- Fixed part of a small outrunner motor that hangs under a plate. It carries stator and bearings. Datum: the mounting face, z 0, motor downwards.
- Four M2 screws on a 9 mm circle come through from above and reach 2 mm below z 0.
- Stator core: bore 6.25 mm, from z -6.1 to -10.34, bonded on. Its windings rise to z -4.95, and their leads leave above them.
- Two ball bearings, 2 x 5 x 2.5 mm, bonded in, for a 2 mm shaft. The shaft's collar meets the lower bearing at z -10.4 and pushes it up with 3 N. A shim and clip on the shaft run on the upper one at z 0.
- The magnets turn 0.18 mm outside the core, so bearings and core must be concentric.
- About 80 °C in use.
- Quantity: 12,000 a year.

With a 0.18 mm magnet gap, the bearing seats and the core's seat must share one axis. A part turned from bar gives that. The screw cross is milled afterwards.

The tube is 6.2 mm outside, for the core, and 5.02 mm in the seats, for the bearings and their bonding compound. That leaves 0.59 mm of wall, so I use aluminium 7075-T6.

Each bearing enters from its own end against a shoulder, where the bore narrows to 4.2 mm. The lower shoulder takes the thrust directly. The bearings' centres are 7.9 mm apart, as far as the length allows. A step from 6.8 to 6.2 mm at z -6.1 sets the core's height.

The flange is 2.2 mm thick and tapped through, so the screws get 2 mm of thread and stop short of the windings. Below it, 2.75 mm stays free for the leads, which leave between the cross's arms.

The part in CadQuery (millimetres):

```python
"""Motor base."""

import math
import cadquery as cq

M2 = 2
MOTOR_BOLT_R = 4.5  # motor face: 4 x M2 on a 9 mm circle
BASE_T, BASE_LOBE_R, BASE_NECK_D, BASE_TUBE_D, BASE_BORE = 2.2, 2, 6.8, 6.2, 4.2
BASE_SHOULDER, BASE_L, LEAD_IN = 6.1, 10.4, 0.15
BEARING_OD = 5
BEARING_W = 2.5
BEARING_SEAT_D = BEARING_OD + 0.02  # room for retaining compound


def belt(circles):
    """The outline of a belt that runs anticlockwise round circles (x, y, r): r < 0 is a hollow, r = 0 a sharp corner."""
    runs = []
    for (x0, y0, r0), (x1, y1, r1) in zip(circles, circles[1:] + circles[:1]):
        heading = math.atan2(y1 - y0, x1 - x0) - math.asin((r1 - r0) / math.hypot(x1 - x0, y1 - y0))
        right_x, right_y = math.sin(heading), -math.cos(heading)
        runs.append(((x0 + right_x * r0, y0 + right_y * r0), (x1 + right_x * r1, y1 + right_y * r1)))
    outline = cq.Workplane("XY").moveTo(*runs[0][0])
    for (_, end), (following, _) in zip(runs, runs[1:] + runs[:1]):
        outline = outline.lineTo(*end)
        if math.dist(following, end) > 1e-6:
            outline = outline.tangentArcPoint(following, relative=False)
    return outline.close()


def fourfold(quarter):
    """The circles of one quarter, turned four times about z."""
    return [(x * c - y * s, x * s + y * c, r) for c, s in ((1, 0), (0, 1), (-1, 0), (0, -1)) for x, y, r in quarter]


def cross_outline(lobe_r, hollow_xy, hollow_r):
    """Four lobes round the motor bolts."""
    return belt(fourfold([(MOTOR_BOLT_R, 0, lobe_r), (hollow_xy, hollow_xy, -hollow_r)]))


def turned(profile):
    """A solid of revolution about z from its corners (radius, z)."""
    return cq.Workplane("XZ").polyline(profile).close().revolve(360, (0, 0, 0), (0, 1, 0))


def base_outline():
    return cross_outline(BASE_LOBE_R, 4.9, 2.8)


seat, bore, lead = BEARING_SEAT_D / 2, BASE_BORE / 2, LEAD_IN
result = (
    base_outline()
    .extrude(-BASE_T)
    .union(turned([(0, 0), (BASE_NECK_D / 2, 0), (BASE_NECK_D / 2, -BASE_SHOULDER), (BASE_TUBE_D / 2, -BASE_SHOULDER),
                   (BASE_TUBE_D / 2, lead - BASE_L), (BASE_TUBE_D / 2 - lead, -BASE_L), (0, -BASE_L)]))
    .cut(turned([(0, 0), (seat + lead, 0), (seat, -lead), (seat, -BEARING_W), (bore, -BEARING_W), (bore, BEARING_W - BASE_L),
                 (seat, BEARING_W - BASE_L), (seat, lead - BASE_L), (seat + lead, -BASE_L), (0, -BASE_L)]))
    .polarArray(MOTOR_BOLT_R, 0, 360, 4)
    .hole(M2)
)
```
